A direct-injection diesel with bores of 105 mm and a stroke of 127 needs 600 pistons a year, for a compression of 19:1 and a gas load of 70 kN. At top dead centre the pin's axis lies 70.5 mm below the top of the iron block; the head stands 1.5 mm higher, and its valve recesses hold 4 cm³. The nozzle's tip lies 15.4 mm off the bore's axis and reaches 3.1 mm below the head. The steel pin is 40 x 84 mm, held by circlips DIN 472, and the rod's eye is 36 mm wide and 58 across. Two rings 2.5 mm high and an oil ring of 4 are 4.3 mm deep. Expect 280 °C at the ring lands, 160 at the top of the skirt and 120 at its foot.

Heat and 81 bar call for a forging in aluminium 2618, turned outside and then milled.

The crown stands 70 mm over the pin, 0.5 below the block. A compression of 19:1 leaves 61 cm³ in all. The 2 mm gap takes 17 and the valve recesses 4, so the bowl must hold 40: it is 52 across and 19 deep. It lies 12 mm off centre, not 15.4, which keeps 9.3 mm of wall to the ring grooves; the nozzle still dips into it.

The pocket for the rod is 38 wide. That leaves 2 x 23 mm of pin bearing, and 70,000 / (46 x 40) = 38 MPa.

Aluminium grows about twice as much as the iron bore, and most where it is hottest. So the cold play on the diameter is 0.2 at the skirt's foot, 0.32 at its top and 0.6 at the lands. Cross holes of 3 mm drain the oil ring's groove.

CAD program (build123d, mm):

```python
"""Piston."""

from functools import cache
from math import acos, sin, tan
from build123d import *

ADD = Mode.ADD
CUT = Mode.SUBTRACT
BORE = 105
CROWN_H = 70
PISTON_PIN_D = 40
PISTON_PIN_L = 84
CIRCLIP_GROOVE_D = 42.5
CIRCLIP_GROOVE_W = 1.85
RINGS, RING_WALL, RING_PLAY, RING_BACK_PLAY = [(55, 2.5), (43, 2.5), (30, 4)], 4.3, 0.04, 0.9  # level over the pin and height; the last one scrapes the oil
RING_ROOT_R = BORE / 2 - RING_WALL - RING_BACK_PLAY
BOWL_AT, BOWL_CORNER_R = (0, 12), 5  # under the nozzle; the piston goes in with its bowl toward the injector
PISTON_SKIRT_Z, PISTON_RECESS_Z, PISTON_ROOF_Z, BOWL_D, BOWL_H, PISTON_DRAINS, PISTON_DRAIN_D = -38, -24, 38, 52, 19, [(x, 32) for x in (-6, 6)], 3
PISTON_PLAY = 0.2, 0.32, 0.6  # on the diameter, cold, at the foot of the skirt, its top and the ring lands: they run at 120, 160 and 280 C
SMALL_END_W = 36
WAYS = {"+X": (1, 0, 0), "-X": (-1, 0, 0), "+Y": (0, 1, 0), "-Y": (0, -1, 0), "+Z": (0, 0, 1), "-Z": (0, 0, -1)}


def across(axis, level):
    return {"X": Plane.YZ.offset(level), "Y": Plane.XZ.offset(-level), "Z": Plane.XY.offset(level)}[axis]


def rounded_path(points, radii, closed):
    """Straight lines through the points, with an arc at each corner that has a radius."""
    points, stations, edges = [Vector(*p) for p in points], [], []
    for k, (p, r) in enumerate(zip(points, radii)):
        if not r:
            stations.append([p])
            continue
        a, b = (points[k - 1] - p).normalized(), (points[(k + 1) % len(points)] - p).normalized()
        half = acos(a.dot(b)) / 2
        stations.append([p + a * (r / tan(half)), p + (a + b).normalized() * (r / sin(half) - r), p + b * (r / tan(half))])
    for k, station in enumerate(stations):
        onward = stations[(k + 1) % len(stations)][0]
        if len(station) == 3:
            edges.append(Edge.make_three_point_arc(*station))
        if (closed or k + 1 < len(stations)) and (onward - station[-1]).length > 1e-6:
            edges.append(Edge.make_line(station[-1], onward))
    return Wire(edges)


def outline(*points):
    """A closed sketch through (u, v) or (u, v, corner radius)."""
    return Face(rounded_path([p[:2] for p in points], [p[2] if len(p) > 2 else 0 for p in points], True))


def rect(u0, u1, v0, v1, r=0):
    return outline((u0, v0, r), (u1, v0, r), (u1, v1, r), (u0, v1, r))


def pad(w, h, r=0, at=(0, 0)):
    return rect(at[0] - w / 2, at[0] + w / 2, at[1] - h / 2, at[1] + h / 2, r)


def disc(d, at=(0, 0)):
    return Face(Wire.make_circle(d / 2, Plane((*at, 0))))


def pierced(sketch, openings):
    return Face(sketch.outer_wire(), [opening.outer_wire() for opening in openings])


def prism(axis, start, end, *sketches, mode=ADD):
    extrude([across(axis, min(start, end)) * sketch for sketch in sketches], abs(end - start), dir=WAYS["+" + axis], mode=mode)


def holes(axis, start, end, d, spots=((0, 0),)):
    prism(axis, start, end, *[disc(d, spot) for spot in spots], mode=CUT)


def turned(axis, *profile, at=(0, 0), mode=ADD):
    """A revolve of (place along the axis, radius) or (place, radius, corner radius)."""
    origin, way = across(axis, 0).from_local_coords(at), Vector(WAYS["+" + axis])
    revolve(Plane(origin, x_dir=way, z_dir=way.cross(across(axis, 0).x_dir)) * outline(*profile), Axis(origin, way), mode=mode)


def piston_pocket():
    return pad(SMALL_END_W + 2, 84, 12)


def piston_skirt():
    """Levels and radii up to the ring lands. It tapers toward the crown, so that it is parallel when hot."""
    skirt, waist, land = ((BORE - play) / 2 for play in PISTON_PLAY)
    return (PISTON_SKIRT_Z, skirt - 0.5), (PISTON_SKIRT_Z + 2, skirt), (24, waist), (26, land)


@cache
def piston_blank():
    with BuildPart() as blank:
        turned("Z", (PISTON_RECESS_Z, 0), (PISTON_RECESS_Z, 47), (PISTON_SKIRT_Z, 47), *piston_skirt(), (CROWN_H, piston_skirt()[-1][1]), (CROWN_H, 0))
    return blank.part


def bowl_section():
    floor = CROWN_H - BOWL_H
    return (CROWN_H, 0), (CROWN_H, BOWL_D / 2), (floor, BOWL_D / 2, BOWL_CORNER_R), (floor, 0)


@cache
def make_piston():
    with BuildPart() as piston:
        add(piston_blank())
        turned("Z", *bowl_section(), at=BOWL_AT, mode=CUT)
        for z, height in RINGS:
            prism("Z", z - RING_PLAY, z + height + RING_PLAY, pierced(disc(BORE), [disc(2 * RING_ROOT_R)]), mode=CUT)
        prism("Z", PISTON_SKIRT_Z, PISTON_ROOF_Z, piston_pocket(), mode=CUT)
        holes("X", -BORE, BORE, PISTON_PIN_D)
        for side in (-1, 1):
            holes("X", side * (PISTON_PIN_L / 2 + 0.1), side * (PISTON_PIN_L / 2 + 0.1 + CIRCLIP_GROOVE_W), CIRCLIP_GROOVE_D)
        holes("Y", -BORE, BORE, PISTON_DRAIN_D, PISTON_DRAINS)
    return piston.part


result = make_piston()
```
